A mobile robot looks out through a slot that wraps round the front of its plastic base shell. This part is the roof of that slot. Datum: the middle of the body in plan, front negative.

- Body outline: 460 x 730 mm with 85 mm corner radii; the part's rim shows and must follow it.
- The shell is 4 mm ABS. It is open round the front as far back as -146, from 6 mm above the slot's top downward.
- The slot's back wall, also 4 mm ABS, meets the roof from below. In plan it is a V: from -146 at the sides it runs forward at 27 degrees to a rounded nose at about -254.
- A lidar head, 45 mm across, hangs through at -320 and must not touch.
- Shell, wall and roof become one painted body without visible joints.
- It carries no load but knocks. 200 a year.

To disappear into a painted ABS shell, the roof has to be ABS too, so that one cement joins all the pieces and they move together with temperature. It is routed from plate; 200 a year wouldn't pay for a mould.

The plate is 6 mm thick and fills the shell's opening above the slot. That is enough for a 4 mm radius on the visible lower edge, with 2 mm of straight rim left to meet the shell.

Its rear edge follows the V but runs on 16 mm behind it, about 14 mm measured square to the wall. Except for the last few millimetres at each side, the 4 mm wall therefore lands fully on the plate, with room behind it for a bead of cement. The lidar's hole is 48 mm, 1.5 mm clear all round.

The part in build123d (millimetres):

```python
"""Slot ceiling."""

import math
from build123d import *

WIDTH, LENGTH, CORNER = 460, 730, 85
EDGE_R = 4  # on the visible lower edge
SIDE = WIDTH / 2
SKIRT_T, LIP_T = 4, 6
SLOT_Y = -146
SLOT_SWEEP, NOSE_R = 27, 60  # the V at the back of the slot
SLOT_LAP = 16  # floor and ceiling run on behind the V
SLOT_APEX = SLOT_Y - (SIDE - SKIRT_T) * math.tan(math.radians(SLOT_SWEEP))
LIDAR_Y = -320
LIDAR_HOLE = 48


def plan(set_in=0):
    """The body's outline from above."""
    with BuildSketch() as sketch:
        RectangleRounded(WIDTH - 2 * set_in, LENGTH - 2 * set_in, CORNER - set_in)
    return sketch.sketch


def through(places, d):
    """Holes right through, at places in plan or on planes."""
    with Locations(*places):
        Hole(d / 2)


def slot_plate():
    """Floor or ceiling of the slot: the front of the plan, back to a V behind the slot wall."""
    apex = SLOT_APEX + SLOT_LAP
    x = (SLOT_Y - apex) / math.tan(math.radians(SLOT_SWEEP))
    with BuildSketch() as sketch:
        Polygon((-WIDTH, -LENGTH), (WIDTH, -LENGTH), (WIDTH, SLOT_Y), (x, SLOT_Y), (0, apex), (-x, SLOT_Y), (-WIDTH, SLOT_Y), align=None)
        fillet([v for v in sketch.vertices() if abs(v.X) < 0.01], NOSE_R - SLOT_LAP)
        add(plan(), mode=Mode.INTERSECT)
    return sketch.sketch


def outer_edges(part, z):
    """The edges at that height which follow the body's outline."""
    rim = plan().wires()[0].moved(Pos(0, 0, z))
    return [e for e in part.edges() if rim.distance_to(e @ 0.5) < 0.01 and abs((e % 0.5).Z) < 0.01]


with BuildPart() as ceiling:
    extrude(slot_plate(), LIP_T)
    fillet(outer_edges(ceiling.part, 0), EDGE_R)
    through([(0, LIDAR_Y)], LIDAR_HOLE)

result = ceiling.part
```
